A servo's first compound gear needs its small half: a pinion that carries the 48-tooth input wheel and drives the next stage.

It turns on a fixed, hardened pin of 1.99 mm diameter, between a bush face (height 0) and an upper bush at 10.3 mm. It shares that length with a 7 mm long gear above it, and the two together should have 0.2 mm of end play. The input wheel is 1 mm thick and lies at the bottom. Its hole is a 12-tooth form of module 0.3, 3.2 mm across inside and 3.88 mm across outside, and it is hard. The driven wheel has 52 teeth, module 0.3, 20°, shift -0.4, at 9.6 mm centre distance and heights 1.55 to 2.85.

Stall torque is 0.070 N·m; speed up to 3,600 rpm, greased. Annual need: 20,000.

Centre distance and mate give 2 × 9.6 / 0.3 - 52 = 12 teeth. The shared length gives 10.3 - 7 - 0.2 = 3.1 mm.

The rim is the tight spot. With a shift of +0.4 the roots lie at 3.09 mm, and the 2.03 mm bore leaves 0.53 mm of steel. The bore's 0.04 mm of play on the pin allows for hardening and for the squeeze of the wheel.

The teeth carry 0.070 / 0.0018 = 39 N, so it is 16MnCr5, turned, reamed, hobbed and case-hardened. One pass of the hob cuts the full length. The lowest 1 mm is then turned down to 3.9 mm, so the same teeth form the seat for the wheel, and the step above it sets the wheel's height. That seat stays soft, because it must give when pressed into a hard hole. A 0.2 mm lead-in starts it.

The model, in build123d:

```python
"""First pinion."""

import math
from collections import namedtuple
from build123d import *

LEAD_IN = 0.2
Gear = namedtuple("Gear", "teeth module shift thinned topped", defaults=[0])
FIRST_PINION = Gear(12, 0.3, 0.4, 0.02, 0.1)
PRESSURE_ANGLE, ROOT_FILLET = 20, 0.25
GEAR_BORE = 2.03  # reamed before quenching and pressing, with room for both
FIRST_FACE, FIRST_PINION_L, FIRST_SEAT = 1, 3.1, 3.9
BASE = (Align.CENTER, Align.CENTER, Align.MIN)


def tip_d(gear):
    return gear.module * (gear.teeth + 2 + 2 * (gear.shift - gear.topped))


def root_d(gear):
    return gear.module * (gear.teeth - 2.5 + 2 * gear.shift)


def polar(r, angle):
    return r * math.cos(angle), r * math.sin(angle)


def half_tooth(gear, r):
    """Half the angle that a tooth spans at radius r; below the base circle the flank is radial."""
    a = math.radians(PRESSURE_ANGLE)
    b = math.acos(min(1, gear.module * gear.teeth / 2 * math.cos(a) / r))
    thickness = math.pi / 2 + 2 * gear.shift * math.tan(a) - gear.thinned / gear.module
    return thickness / gear.teeth + math.tan(a) - a - math.tan(b) + b


def teeth(gear):
    """Involute outline with round roots, and a tooth on +X."""
    root, tip, pitch = root_d(gear) / 2, tip_d(gear) / 2, math.tau / gear.teeth
    foot = root + ROOT_FILLET * gear.module
    radii = [foot + (tip - foot) * k / 5 for k in range(6)]
    edges = []
    for n in range(gear.teeth):
        rise, fall = ([polar(r, n * pitch + side * half_tooth(gear, r)) for r in radii] for side in (-1, 1))
        next_foot = polar(foot, (n + 1) * pitch - half_tooth(gear, foot))
        edges += [Edge.make_spline([Vector(p) for p in rise]),
                  Edge.make_three_point_arc(rise[-1], polar(tip, n * pitch), fall[-1]),
                  Edge.make_spline([Vector(p) for p in fall[::-1]]),
                  Edge.make_three_point_arc(fall[0], polar(root, (n + 0.5) * pitch), next_foot)]
    return Face(Wire(edges))


gear = FIRST_PINION
length = FIRST_PINION_L
seat = FIRST_SEAT
end = 0
shoulder = FIRST_FACE

with BuildPart() as part:
    extrude(teeth(gear), amount=length)
    with BuildSketch(Plane.XZ):
        Polygon((seat / 2 - LEAD_IN, end), (tip_d(gear), end), (tip_d(gear), shoulder), (seat / 2, shoulder),
                (seat / 2, end + math.copysign(LEAD_IN, shoulder - end)), align=None)
    revolve(axis=Axis.Z, mode=Mode.SUBTRACT)
    Cylinder(GEAR_BORE / 2, length, align=BASE, mode=Mode.SUBTRACT)

result = part.part
```
